In the gear train that rolls a robot's forearm, the middle stage needs its large gear. It is driven by a 17-tooth pinion of module 1.25 at 53.75 mm centres. It sits on an 18 mm shaft, ground to 18.02, against a shoulder, with a 6 x 6 x 14 key. The pinion's face reaches from 1 mm past that shoulder to 16 mm on the gear's side of it, where another wheel's face also passes. The room around is 95 mm across at its mouth. The shaft carries 53 N m at the peak and turns at about 250 rpm both ways, in grease. Play shows at the gripper, so the pair may have only 0.03 mm. One per robot, 1,000 robots a year.

Centres and module fix the tooth count: 2 x 53.75 / 1.25 - 17 = 69, with a tip diameter of 88.75 mm. A plain disc does the job, as the shaft's shoulder places it.

The disc is 14 mm wide. That leaves 2 mm to the wheel passing behind and keeps its teeth within the pinion's face. At the peak the teeth carry 53 / 0.043 = 1,230 N, which bends them with about 160 MPa. Case-hardened 16MnCr5 takes that easily and resists wear.

The blank is turned, its keyway broached, the teeth hobbed, then it is hardened and its 18 mm bore ground. Flanks are ground too and thinned by 0.015 mm, half of the allowed play.

The key is the tight spot: 53 N m give 5.9 kN on some 19 mm² of keyway flank, about 310 MPa at the peak. The press fit on the 18.02 mm seat carries a share.

The part in build123d (millimetres):

```python
"""J4 second wheel, on the z axis. The shaft's shoulder is at z = 179, and the wheel lies below it."""

import math
from collections import namedtuple
from build123d import *

BACKLASH = 0.015
Turned = namedtuple("Turned", "outer inner ramps", defaults=[(), (0, 0)])  # level, diameter, level, diameter ... level; the length of a seal's ramp at each end
Teeth = namedtuple("Teeth", "module count start end backlash", defaults=[BACKLASH])
Key = namedtuple("Key", "shaft width height start end")
PITCH = {2.5: 0.45, 3: 0.5, 4: 0.7, 5: 0.8, 6: 1, 8: 1.25, 9: 0.5, 10: 1.5, 12: 1.75, 14: 1, 16: 2, 20: 1.5, 25: 1.5}
LEAD_IN = 0.4
O_RING_MOUTH = 30
MOUTHS = {45: LEAD_IN, O_RING_MOUTH: 1.2}  # how far a lead-in of each angle opens its bore
RAMP = 1 / 3  # the slope that lifts a seal's lip onto its land, DIN 3760
DRILL_POINT, JIG_DRILL_POINT, JIG_KINDS = 140, 118, ("pilot", "jig", "port", "gauge")


def polar(radius, angle, centre=(0, 0)):
    return centre[0] + radius * math.cos(math.radians(angle)), centre[1] + radius * math.sin(math.radians(angle))


def box(u0, u1, v0, v1, radius=0):
    return [(u0, v0, radius), (u1, v0, radius), (u1, v1, radius), (u0, v1, radius)]


def way_of(start, end):
    return 1 if end > start else -1


SECOND_WHEEL = Teeth(1.25, 69, 165, 179)
SECOND_WHEEL_BLANK = Turned((165, 88.75, 179), (165, 18, 179))
SECOND_KEY = Key(18, 6, 6, 164, 178)


def spot(axis, u, v, level):
    return Vector({"x": (level, u, v), "y": (u, level, v), "z": (u, v, level)}[axis])


def across(axis, level):
    return {"x": Plane.YZ.offset(level), "y": Plane.XZ.offset(-level), "z": Plane.XY.offset(level)}[axis]


def along(axis, at=(0, 0), level=0, turn=0, way=1):
    """Places a piece with its z along an axis."""
    return Plane(spot(axis, *at, level), spot(axis, *polar(1, turn), 0), spot(axis, 0, 0, way)).location


def outline(corners, plane=Plane.XY):
    """A sketch through corners (u, v, radius)."""
    with BuildSketch(plane) as sketch:
        Polygon(*[corner[:2] for corner in corners], align=None)
        for u, v, radius in corners:
            if radius:
                fillet(sketch.vertices().sort_by_distance((u, v, 0))[0], radius)
    return sketch.sketch


def prism(axis, corners, start, end, draft=0, edge=0):
    """An outline drawn from start to end; it narrows by the draft, and its far edge may be rounded."""
    way = spot(axis, 0, 0, way_of(start, end))
    face = outline(corners, across(axis, start)).face()
    with BuildPart() as solid:
        extrude(face if face.normal_at().dot(way) > 0 else -face, abs(end - start), taper=draft)
        if edge:
            fillet(solid.faces().sort_by(Axis((0, 0, 0), way))[-1].edges(), edge)
    return solid.part


def revolved(corners, axis="z", at=(0, 0)):
    """A round solid from corners (radius, level, corner radius)."""
    with BuildPart() as solid:
        revolve(outline(corners, Plane.XZ), Axis.Z)
    return along(axis, at) * solid.part


def contour(steps, outside=1, ramps=(0, 0)):
    """Points (radius, level) of a stepped diameter, with a lead-in at each edge that stands out; a ramp takes the place of the lead-in on a seal's land."""
    levels, radii, points = steps[::2], [d / 2 for d in steps[1::2]], []
    lands = {(0, 1): ramps[0], (radii.index(max(radii)), -1): ramps[1]}
    for k, r in enumerate(radii):
        for level, way, beside in ((levels[k], 1, k - 1), (levels[k + 1], -1, k + 1)):
            step, ramp = outside * (r - radii[beside]) if 0 <= beside < len(radii) else r, lands.get((k, way))
            edge = RAMP * ramp if ramp else min(LEAD_IN, step) if r and step > 0.15 else 0
            points += [(r - outside * edge, level), (r, level + way * (ramp or edge))][::way] if edge else [(r, level)]
    return [p for p, q in zip(points, [(-1, 0)] + points) if math.dist(p, q) > 1e-6]


def turned(shape):
    inner = contour(shape.inner, -1) if shape.inner else [(0, shape.outer[0]), (0, shape.outer[-1])]
    return revolved([(*point, 0) for point in contour(shape.outer, 1, shape.ramps) + inner[::-1]])


def drilled_depth(cut):
    """Diameter and depth of the drilled hole under a thread or a reamed hole."""
    depth = abs(cut.end - cut.start)
    if cut.kind in ("ream", "gauge"):
        return round(cut.d - (0.2 if cut.d < 13 else 0.5), 1), depth + (cut.kind == "ream")
    if cut.kind in ("drill", "pilot"):
        return cut.d, depth
    return round(cut.d - PITCH[cut.d] + 0.01, 1), depth + (0 if cut.kind == "port" else 2 * PITCH[cut.d])


def thread_depth(cut):
    depth = abs(cut.end - cut.start)
    return min(depth - 2, 14) if cut.kind == "port" else depth


def hole(cut):
    """One hole of a round feature, from its mouth at z = 0 along +z."""
    r, depth = cut.d / 2, thread_depth(cut)
    if cut.kind in ("bore", "seat"):
        side = [(r + MOUTHS[cut.mouth], 0), (r, MOUTHS[cut.mouth] / math.tan(math.radians(cut.mouth))), (r, depth), (0, depth)]
    elif cut.kind in ("spot", "groove"):
        side = [(r, 0), (r, depth), (0, depth)]
    else:
        core, deep = drilled_depth(cut)
        side = [(r, 0), (r, depth), (core / 2, depth)][: 1 if core == cut.d else 3]
        side += [(core / 2, deep), (0, deep + core / 2 / math.tan(math.radians((JIG_DRILL_POINT if cut.kind in JIG_KINDS else DRILL_POINT) / 2)))]
    return revolved([(0, 0, 0)] + [(*point, 0) for point in dict.fromkeys(side)])


def machine(cuts):
    """Takes the features out of the part that is being built."""
    flats = [prism(cut.axis, cut.points, cut.start, cut.end) for cut in cuts if cut.kind in ("face", "pocket")]
    rounds = [(cut, hole(cut)) for cut in cuts if cut.kind not in ("face", "pocket")]
    holes = [along(cut.axis, at, cut.start, way=way_of(cut.start, cut.end)) * one for cut, one in rounds for at in cut.points]
    for group in filter(None, [*flats, holes]):
        add(group, mode=Mode.SUBTRACT)


def flank(module, count, backlash):
    """Radius and half angle of an involute tooth at its root, the foot of its flank, mid-flank and tip."""
    pitch = module * count / 2
    base, root, tip = pitch * math.cos(math.radians(20)), pitch - 1.25 * module, pitch + module

    def involute(r):
        angle = math.acos(min(base / r, 1))
        return math.tan(angle) - angle

    foot = max(base, root + 0.25 * module)
    return [(r, math.degrees((math.pi * module / 2 - backlash) / (2 * pitch) + involute(pitch) - involute(r))) for r in (root, foot, (foot + tip) / 2, tip)]


def cut_teeth(teeth):
    """Takes the tooth gaps out of the blank that is being built; one gap lies on +x."""
    side = [polar(r, 180 / teeth.count - half) for r, half in flank(teeth.module, teeth.count, teeth.backlash)]
    other = [(u, -v) for u, v in side]
    with BuildSketch() as gap:
        with BuildLine():
            Polyline(other[1], other[0], side[0], side[1])
            ThreePointArc(*side[1:])
            Polyline(side[3], (side[3][0] + 1, side[3][1]), (other[3][0] + 1, other[3][1]), other[3])
            ThreePointArc(*other[1:])
        make_face()
    with BuildSketch(Plane.XY.offset(teeth.start)) as gaps:
        with PolarLocations(0, teeth.count):
            add(gap.sketch)
    extrude(gaps.sketch, teeth.end - teeth.start, dir=(0, 0, 1), mode=Mode.SUBTRACT)


def key_floor(key):
    return key.shaft / 2 - round(0.6 * key.height, 1)


def keyway_top(key):
    return key_floor(key) + key.height + 0.2


def key_solid(key, height=None):
    """A round-ended parallel key (DIN 6885 A) on the +x side of its shaft."""
    with BuildPart() as solid:
        with BuildSketch(Plane.YZ.offset(key_floor(key))):
            with Locations((0, (key.start + key.end) / 2)):
                SlotOverall(key.end - key.start, key.width, rotation=90)
        extrude(amount=height or key.height)
    return solid.part


def cut_keyway(key, start, end):
    add(prism("z", box(0, keyway_top(key), -key.width / 2, key.width / 2), start, end), mode=Mode.SUBTRACT)


shape = SECOND_WHEEL_BLANK
cuts = ()
teeth = SECOND_WHEEL
keyseats = ()
keyway = SECOND_KEY

with BuildPart() as piece:
    add(turned(shape))
    machine(cuts)
    for key in keyseats:
        add(key_solid(key), mode=Mode.SUBTRACT)
    if keyway:
        cut_keyway(keyway, shape.inner[0], shape.inner[2])
    if teeth:
        cut_teeth(teeth)

result = piece.part
```
